When a tricycle's side caster hits an edge, it tries to bend its arm backward. A brace from the arm to the frame prevents that. One on each side, four a year.

Datum: the upper bolt, on the brace's centre line.

- The lower bolt lies 400 mm outward, 425 mm down and 248 mm back.
- Both bolts are M8 and run fore and aft.
- The upper end bears on a face that looks backward, the lower end on one that looks forward. Both faces stand square to the bolts.
- Load along the line between the bolts: up to 3.2 kN.
- It stands outdoors.

A straight bar would meet both faces at 23° and need wedges or milled ends. Two opposite bends of 26° let each end lie flat, while the middle carries the 248 mm of offset.

The stock is 6061-T6 bar, 20 mm square. The bends begin about 20 mm from each bolt, which keeps the centre line within 15 mm of the line of force. 3.2 kN then bends the bar with at most 48 N m: 36 MPa, and 44 MPa with the direct pull. Over 634 mm the solid bar is also far from buckling.

The bend radius is 80 mm at the centre line. The outer surface stretches by 10/80 = 12.5 %, near the limit for this temper, so the first bends must be checked for cracks.

The 8.4 mm holes are drilled in a jig after bending, because springback would shift them. Each end runs 14 mm past its hole's axis. Turned over, the same brace fits the other side.

The model, in build123d:

```python
"""Outrigger brace."""

from functools import cache
from math import atan2, degrees, hypot, radians, tan
from build123d import *

REAR_R = 330
WHEELBASE = 1470
LUG_Z = 740
LUG_T = 10
CARRIER_DEEP = 40
CARRIER_H = 20
ARM_SIDE = 20
ARM_Y = WHEELBASE + CARRIER_DEEP / 2 + 1.5 * ARM_SIDE  # each stay lies between the carrier and its arm
STAY_HEAD_X = 69
STAY_FOOT_X = 469
BRACE_Y, BRACE_END, BRACE_LEG, BRACE_BEND = 1202, 14, 38, 80  # middle of the block that takes the upper end; from each bolt to the bar's end, and to the corner of the bend; the bend's radius at the centre line
SIDES = {-1: "left", 1: "right"}
RIGHT, LEFT, BACK, AHEAD, UP, DOWN = (Vector(*v) for v in ((1, 0, 0), (-1, 0, 0), (0, 1, 0), (0, -1, 0), (0, 0, 1), (0, 0, -1)))
ADD, CUT = Mode.ADD, Mode.SUBTRACT
ARM_Z = REAR_R + 5


def outline(corners, plane):
    """A face through corners (x, y) or (x, y, radius)."""
    with BuildSketch(plane) as sketch:
        Polygon(*[c[:2] for c in corners])
        for x, y, r in (c for c in corners if len(c) > 2 and c[2]):
            fillet(sketch.vertices().sort_by_distance((x, y, 0))[0], r)
    return sketch.sketch


def plate(corners, z0, z1, mode=ADD, plane=Plane.XY):
    extrude(outline(corners, plane.offset(z0)), amount=z1 - z0, dir=plane.z_dir, mode=mode)


def discs(d, z0, z1, spots=((0, 0),), mode=ADD, plane=Plane.XY):
    with BuildSketch(plane.offset(min(z0, z1))) as sketch:
        with Locations(*spots):
            Circle(d / 2)
    extrude(sketch.sketch, amount=abs(z1 - z0), dir=plane.z_dir, mode=mode)


def rod(d, start, end, mode=ADD):
    way = Vector(end) - Vector(start)
    discs(d, 0, way.length, mode=mode, plane=Plane(origin=start, z_dir=way))


STAY_BOLTS = {s: (Vector(s * STAY_HEAD_X, ARM_Y - ARM_SIDE, LUG_Z + CARRIER_H / 2), Vector(s * STAY_FOOT_X, ARM_Y - ARM_SIDE, ARM_Z)) for s in SIDES}
BRACE_BOLTS = {s: (Vector(s * STAY_HEAD_X, BRACE_Y + (CARRIER_DEEP + ARM_SIDE) / 2, LUG_Z + LUG_T + CARRIER_H / 2), STAY_BOLTS[s][1] + AHEAD * ARM_SIDE) for s in SIDES}
BRACE_SPAN = BRACE_BOLTS[1][1] - BRACE_BOLTS[1][0]
BRACE_RUN, BRACE_SET = hypot(BRACE_SPAN.X, BRACE_SPAN.Z), BRACE_SPAN.Y
BRACE_ANGLE = degrees(atan2(BRACE_SET, BRACE_RUN - 2 * BRACE_LEG))


@cache
def make_outrigger_brace():
    """Takes the caster's drag forward to the frame: up to 3.2 kN along the line between the bolts. The origin is the upper bolt; seen from the front, x runs from bolt to bolt, and y points backward."""
    half = ARM_SIDE / 2
    with BuildPart() as part:
        edges = []
        for s in SIDES:
            shift = s * half * tan(radians(BRACE_ANGLE / 2))
            edge = [(-BRACE_END, s * half), (BRACE_LEG - shift, s * half, BRACE_BEND - s * half), (BRACE_RUN - BRACE_LEG - shift, BRACE_SET + s * half, BRACE_BEND + s * half), (BRACE_RUN + BRACE_END, BRACE_SET + s * half)]
            edges += edge[::-s]
        plate(edges, -half, half)
        for x, y in ((0, 0), (BRACE_RUN, BRACE_SET)):
            rod(8.4, (x, y - half, 0), (x, y + half, 0), CUT)
    return part.part


result = make_outrigger_brace()
```
